To stop a 290 mm wide tape web from slipping on a driven rubber roller of 40 mm diameter and 300 mm face, a free-running roller is pressed on it by springs with about 30 N, evenly over the width. The free roller's axis stays 29 mm behind the driven one and can move only up and down, never lower than 12 mm above it. It turns on two 6800 bearings (19 mm outside, 5 mm wide) flush with its ends, on a fixed shaft that is 12 mm thick between them; the operator lifts it by hand to thread the web, and 60 are needed a year.

An even nip calls for a roller that hardly bends, and lifting by hand for one that is light. A drawn 6061 tube gives both. It is faced to 300 mm, the length of the driven roller, and bored at each end.

- **Outside:** 25 mm. At its lowest the axis is √(29² + 12²) = 31.4 mm from the driven one, so anything under 22.8 mm would never touch the 40 mm rubber. At 25 mm it touches nearly 3 mm above that limit, and the springs always act on the nip.
- **Bore:** 17 mm, which clears the 12 mm shaft and leaves a 4 mm wall. Under 30 N the tube sags by 5 × 30 × 295³ / (384 × 69,000 × 15,075) ≈ 0.01 mm.
- **Bearing seats:** 18.99 mm and 5 mm deep, a light press fit. The step behind each seat stops the bearing flush with the end.

The aluminium stays bare.

CAD program (OpenSCAD, mm):

```openscad
// Pinch roller.

$fn = 96;

BEARING_6800 = [10, 19, 5];  // bore, outside, width
SEAT_PRESS = 0.01;
FACE = 300;
PINCH_D = 25;

d = PINCH_D;
length = FACE;
bearing = BEARING_6800;
lead_in = 0.3;  // chamfers the round edges of both ends

seat = bearing[1];
wide = bearing[2];

// A tube with a bearing seat in each end, drawn as (radius, z)
module tube() {
    bore_r = (seat - 2) / 2;
    seat_r = (seat - SEAT_PRESS) / 2;
    r = d / 2;

    rotate_extrude()
        polygon([
            [bore_r, wide],
            [seat_r, wide],
            [seat_r, lead_in],
            [seat_r + lead_in, 0],
            [r - lead_in, 0],
            [r, lead_in],
            [r, length - lead_in],
            [r - lead_in, length],
            [seat_r + lead_in, length],
            [seat_r, length - lead_in],
            [seat_r, length - wide],
            [bore_r, length - wide]
        ]);
}

tube();
```
